We need to mount a 400 W servo motor on the elbow of a robot so that its toothed belt can be tensioned to about 45 N.

Datum is the motor's axis, with x pointing away from the driven pulley. The motor has a 60 mm square flange, a 50 mm pilot, and four 5.5 mm holes on a 70 mm circle at 45 degrees. It weighs 1.75 kg and hangs through a 63 mm square window in a flat cast face; the belt runs on the other side. The face has M5 threads at x = −20 and x = 6, 37.5 mm to either side. The axis must move 1.5 mm both ways along x.

A cover surrounds all this. At every setting, stay within 34 mm of the datum in +x, and there within a radius of 51 mm. 400 a year.

The motor's flange is smaller than its window, so it needs a plate that bridges the window and slides on the cast face. A flat laser-cut piece of 5 mm mild steel, zinc plated, does it.

It measures 60 mm along the belt and 90 across. A 50.3 mm hole takes the motor's pilot, and four M5 threads are tapped straight into the plate, so no nuts are needed behind the belt. Four slots, 5.5 mm wide with 1.5 mm of travel each way, sit over the threads in the casting. The window allows the flange the same 1.5 mm.

The two corners away from the driven pulley are rounded by 14 mm. Left square they would reach 54 mm from the axis and hit the cover; rounded, they stay inside 50 mm even with the belt drawn tight.

CAD program (build123d, mm):

```python
"""J4 motor plate."""

import math
from collections import namedtuple
from build123d import *

PITCH = {3: 0.5, 4: 0.7, 5: 0.8, 6: 1, 8: 1.25, 10: 1.5, 12: 1.75, 20: 2.5}
CLEARANCE = {3: 3.4, 4: 4.5, 5: 5.5, 6: 6.6, 8: 9, 10: 11}
CUT = Mode.SUBTRACT
Holes = namedtuple("Holes", "on at d depth pitch through ream sunk", defaults=(0, False, False, None))


def polar(r, angle):
    return r * math.cos(math.radians(angle)), r * math.sin(math.radians(angle))


def ring(pcd, count, start=0):
    return [polar(pcd / 2, start + 360 * k / count) for k in range(count)]


def tapped(on, at, m, depth, through=False):
    return Holes(on, at, m, depth, PITCH[m], through)


def outline(circles, grow=0):
    """A closed line drawn anticlockwise round circles (x, y, r); a negative r is a hollow, 0 a sharp corner."""
    rings = [(Vector(x, y), r + grow if r else 0) for x, y, r in circles]
    if len(rings) == 1:
        return Pos(rings[0][0]) * Wire.make_circle(rings[0][1])
    pairs, normals, edges = list(zip(rings, rings[1:] + rings[:1])), [], []
    for (a, ra), (b, rb) in pairs:
        along, lean = (b - a).normalized(), (ra - rb) / (b - a).length
        normals.append(along * lean + Vector(along.Y, -along.X) * math.sqrt(1 - lean**2))
    for k, ((a, ra), (b, rb)) in enumerate(pairs):
        before, after = normals[k - 1], normals[k]
        if ra:
            edges.append(Edge.make_tangent_arc(a + before * ra, Vector(-before.Y, before.X), a + after * ra))
        edges.append(Edge.make_line(a + after * ra, b + after * rb))
    return Wire(edges)


def corners(*points):
    """The circles that round the corners (x, y, r) of a polygon."""
    circles = []
    for k, (x, y, r) in enumerate(points):
        here = Vector(x, y)
        come, go = (here - Vector(*points[k - 1][:2])).normalized(), (Vector(*points[(k + 1) % len(points)][:2]) - here).normalized()
        turn = math.atan2(come.cross(go).Z, come.dot(go))
        centre = here + (go - come).normalized() * (r / math.cos(turn / 2))
        circles.append((centre.X, centre.Y, math.copysign(r, turn)))
    return circles


def prism(circles, z0, z1, on=Plane.XY, grow=0):
    return Solid.extrude(on.offset(z0) * Face(outline(circles, grow)), on.z_dir * (z1 - z0))


def turned(profile, on=Plane.XY):
    """A profile of (diameter, z), or (diameter, z, corner radius), revolved about the plane's normal."""
    section = outline(corners(*[(d / 2, z, r[0] if r else 0) for d, z, *r in profile]))
    solid = Solid.revolve(Plane.XZ * Face(section), 360, Axis.Z)
    return solid.transform_shape(Matrix(on.location.wrapped.Transformation()))


def drilled(*groups):
    """The solids that holes take out. A blind thread or reamed hole is drilled deeper than it is finished."""
    solids = []
    for h in groups:
        profile = [(0, 0.5), (h.d, 0.5), (h.d, -h.depth - 0.5 * h.through)]
        if h.sunk:
            profile[1:2] = [(h.sunk[0], 0.5), (h.sunk[0], -h.sunk[1]), (h.d, -h.sunk[1])]
        if (h.pitch or h.ream) and not h.through:
            profile += [(pilot_drill(h), -h.depth), (pilot_drill(h), -drill_depth(h))]
        hole = turned([*profile, (0, profile[-1][1])])
        solids += [h.on.location * Pos(x, y) * hole for x, y in h.at]
    return solids


def pilot_drill(h):
    return round(h.d - (h.pitch or h.ream * (0.2 if h.d < 13 else 0.5)) + 0.001, 1)


def drill_depth(h):
    return h.depth + (0 if h.through else 3 * h.pitch or 1.5 * h.ream)


HYBRID_PLUG = 15
ONE_SOCKET = ((0, HYBRID_PLUG),)
Servo = namedtuple("Servo", "name size pilot pcd screw shaft reach key flange stator brake length sockets grams")
SERVO_60 = Servo("AC servo motor 60 flange 220 V 400 W 1.27 N m 3000 rpm (6000 max), 24 V brake, 17 bit absolute encoder", 60, 50, 70, 5, 14, 30, 5, 7, 76, 108, 136, ONE_SOCKET, 1750)
J4_PLATE_SLOTS = [(x, y) for x in (-20, 6) for y in (-37.5, 37.5)]
Sheet = namedtuple("Sheet", "t plan windows threads flanges", defaults=((), ()))
TAPPED_PLATE = 5


def round_holes(at, d):
    return [[(x, y, d / 2)] for x, y in at]


def slots(at, m, travel):
    return [[(x - travel, y, CLEARANCE[m] / 2), (x + travel, y, CLEARANCE[m] / 2)] for x, y in at]


def leg_plane(flange, t):
    return Plane(flange.on.from_local_coords((0, 2 * t, 2 * t)), flange.on.x_dir, -flange.on.y_dir)


def sheet_threads(sheet):
    faces = [(Plane.XY, sheet.threads), *((leg_plane(f, sheet.t), f.threads) for f in sheet.flanges)]
    return [tapped(on.offset(sheet.t), at, m, sheet.t, True) for on, groups in faces for at, m in groups]


def motor_plate(motor, plan, slots_at, screw, travel):
    return Sheet(TAPPED_PLATE, plan, [*round_holes([(0, 0)], motor.pilot + 0.3), *slots(slots_at, screw, travel)], [(ring(motor.pcd, 4, 45), motor.screw)])


J4_PLATE = motor_plate(SERVO_60, corners((-30, -45, 4), (30, -45, 14), (30, 45, 14), (-30, 45, 4)), J4_PLATE_SLOTS, 5, 1.5)
sheet = J4_PLATE

t = sheet.t
with BuildPart() as part:
    add(prism(sheet.plan, 0, t))
    for flange in sheet.flanges:
        start, end = flange.leg[0][0], flange.leg[1][0]
        root = flange.on * Face(Wire.make_polygon([(start, 0, 0), (end, 0, 0), (end, 0, t), (start, 0, t)]))
        revolve(root, Axis(flange.on.from_local_coords((0, 0, 2 * t)), flange.on.x_dir), 90)
        add(prism(flange.leg, 0, t, leg_plane(flange, t)))
    for on, windows in [(Plane.XY, sheet.windows), *((leg_plane(f, t), f.windows) for f in sheet.flanges)]:
        for opening in windows:
            add(prism(opening, -1, t + 1, on), mode=CUT)
    for hole in drilled(*sheet_threads(sheet)):
        add(hole, mode=CUT)

result = part.part
```
